Design the middle of a servo motor's frame. It holds the stator, carries 54 N m of reaction torque from it and leads about 120 W of copper loss, and the core's iron loss, from it to still air and to the front shield, with the frame anywhere from -20 to 100 °C.

Datum: the front joint face, on the shaft's axis. The rear joint face is 206 mm behind it. The steel stator core is 118.18 mm across and 150 long, enters from the rear, and its front face must stop 17 mm behind the datum. At both ends a shield enters with a spigot 117.98 mm across, 6 long, sealed by an O-ring. Four M5 screws reach 13.5 mm in at each end, at (-36.5, 57.3) in front and (-34, 57.5) at the rear, repeated every quarter turn.

Stay within a 130 mm square. M8 mounting bolts at (±51.3, ±51.3) are fitted from behind and need 16 mm clear along the whole length. A 45 x 31 label goes on top. We need 6,000 a year.

The section is the same from end to end, so I extrude it in 6063-T6, which conducts well, and saw it to length. The corner notches clear the bolts. Their 9 mm root radius matters: it leaves 4.1 mm of wall over the bore, where a sharp corner would leave 0.4.

Cooling grooves 3 mm wide at a 6 mm pitch cover the sides. Top and bottom keep a plain land 37 mm wide, which takes the label.

I bore the seat to 118, so the core is held by 0.18 mm of shrink. At 100 °C the aluminium gives back 0.11, and the rest still holds far more than 54 N m. The housing is heated to let the core in. A step down to 116.6 mm stops it at 17 mm. The bore is cut from both ends, and a 6 mm relief where the cuts meet keeps any step out of the seat. Threads are 15 mm deep, beyond the screws' reach.

The model, in build123d:

```python
"""Housing."""

import math
from functools import cache
from build123d import *

FRAME = 130
FRONT_LENGTH = 27
HOUSING_LENGTH = 206
NOTCH_AT, NOTCH_R, EDGE_R = 42, 9, 1.2  # the corner notches leave room for the mounting bolts
FIN_PITCH, GROOVE_WIDTH, FIRST_GROOVE = 6, 3, 8
GROOVE_DEPTHS = (2, 2.5, 3.5, 3.5, 3.5, 3.5)
LAND_GROOVES = 2  # left out on each side of the label land; the underside is alike
BORE = 118  # takes the stator and the spigots of both shields
EXTRUDED_BORE, STOP_BORE, STOP_LENGTH, RELIEF_BORE = 116, 116.6, 9, 118.6
SPIGOT_LENGTH = 6
LEAD_IN = 0.5
FRONT_SCREW_AT = (-36.5, 57.3)
REAR_SCREW_AT = (-34, 57.5)
PITCH = {3: 0.5, 4: 0.7, 5: 0.8, 8: 1.25}
SHIELD_THREAD = 15
HOUSING_X = -FRONT_LENGTH
SHEET = 0.5
LAYERS = 300
CORE_X, CORE_LENGTH = -44, SHEET * LAYERS


def slope(degrees):
    return math.tan(math.radians(degrees))


def polar(r, degrees):
    return r * math.cos(math.radians(degrees)), r * math.sin(math.radians(degrees))


def turned(point, degrees):
    """A point (x, y, ...) turned about the origin."""
    c, s = polar(1, degrees)
    return (point[0] * c - point[1] * s, point[0] * s + point[1] * c, *point[2:])


def pinwheel(point):
    return [turned(point, 90 * k) for k in range(4)]


def outline(points, plane=Plane.XY):
    """A face through corners (x, y) or (x, y, radius)."""
    with BuildSketch() as sketch:
        Polygon(*[p[:2] for p in points], align=None)
        for x, y, radius in [p for p in points if len(p) == 3]:
            fillet(sketch.vertices().sort_by_distance((x, y, 0))[0], radius)
    face = sketch.face()
    return plane * (face if face.normal_at().Z > 0 else -face)


def half_section(points):
    """The half section of a round piece, from corners (r, z)."""
    return outline(points, Plane.XZ)


def frame_outline(inset=0.0):
    """The housing's outside: a square with notched corners."""
    side, notch = FRAME / 2 - inset, NOTCH_AT - inset
    corner = [(side, notch, EDGE_R), (notch, notch, NOTCH_R + inset), (notch, side, EDGE_R)]
    return outline([turned(p, 90 * k) for k in range(4) for p in corner])


@cache
def housing_profile():
    """The extruded section: twelve cooling grooves in each side, eight above and below."""
    with BuildSketch() as profile:
        add(frame_outline())
        for face in range(4):
            for k, depth in list(enumerate(GROOVE_DEPTHS))[LAND_GROOVES * (face % 2):]:
                across = FIRST_GROOVE + k * FIN_PITCH
                with Locations([turned((FRAME / 2, way * across), 90 * face) for way in (1, -1)]):
                    SlotOverall(2 * depth, GROOVE_WIDTH, rotation=90 * face, mode=Mode.SUBTRACT)
        Circle(EXTRUDED_BORE / 2, mode=Mode.SUBTRACT)
    return profile.face()


STOP_Z = CORE_X - HOUSING_X  # the shoulder that the stator is set against
SEAT_MIDDLE, MIDDLE_RELIEF = -HOUSING_LENGTH / 2, 6


def relief_line(start, end):
    """Corners (r, z) of a relief in the housing's bore, from the rear forward."""
    return [(BORE / 2, start), (RELIEF_BORE / 2, start + 1), (RELIEF_BORE / 2, end - 1), (BORE / 2, end)]


REAR_RELIEF = relief_line(SPIGOT_LENGTH + 2 - HOUSING_LENGTH, STOP_Z - CORE_LENGTH - 1)
SEAT_RELIEF = relief_line(SEAT_MIDDLE - MIDDLE_RELIEF / 2, SEAT_MIDDLE + MIDDLE_RELIEF / 2)


def drill_depth(size, thread):
    """How deep the tap drill's full diameter goes under a blind thread."""
    return round(thread + 2.5 * PITCH[size], 1)


def tapped_hole(size, thread, way):
    """A blind tapped hole from z = 0, with the tap drill's hole under it."""
    core, deep = (size - PITCH[size]) / 2, drill_depth(size, thread)
    steps = [(0, 0), (size / 2, 0), (size / 2, thread), (core, thread), (core, deep), (0, deep + core * slope(20))]
    with BuildPart() as hole:
        revolve(half_section([(r, way * z) for r, z in steps]), Axis.Z)
    return hole.part


r, stop = BORE / 2, STOP_BORE / 2
with BuildPart() as housing:
    extrude(housing_profile(), amount=HOUSING_LENGTH, dir=(0, 0, -1))
    revolve(half_section([
        (0, 0), (r + LEAD_IN, 0), (r, -1), (r, STOP_Z + STOP_LENGTH), (stop, STOP_Z + STOP_LENGTH), (stop, STOP_Z), (r, STOP_Z),
        *SEAT_RELIEF[::-1], *REAR_RELIEF[::-1], (r, 1 - HOUSING_LENGTH), (r + LEAD_IN, -HOUSING_LENGTH), (0, -HOUSING_LENGTH)]),
        Axis.Z, mode=Mode.SUBTRACT)
    for z, way, place in ((0, -1, FRONT_SCREW_AT), (-HOUSING_LENGTH, 1, REAR_SCREW_AT)):
        with Locations([(*p, z) for p in pinwheel(place)]):
            add(tapped_hole(5, SHIELD_THREAD, way), mode=Mode.SUBTRACT)

result = housing.part
```
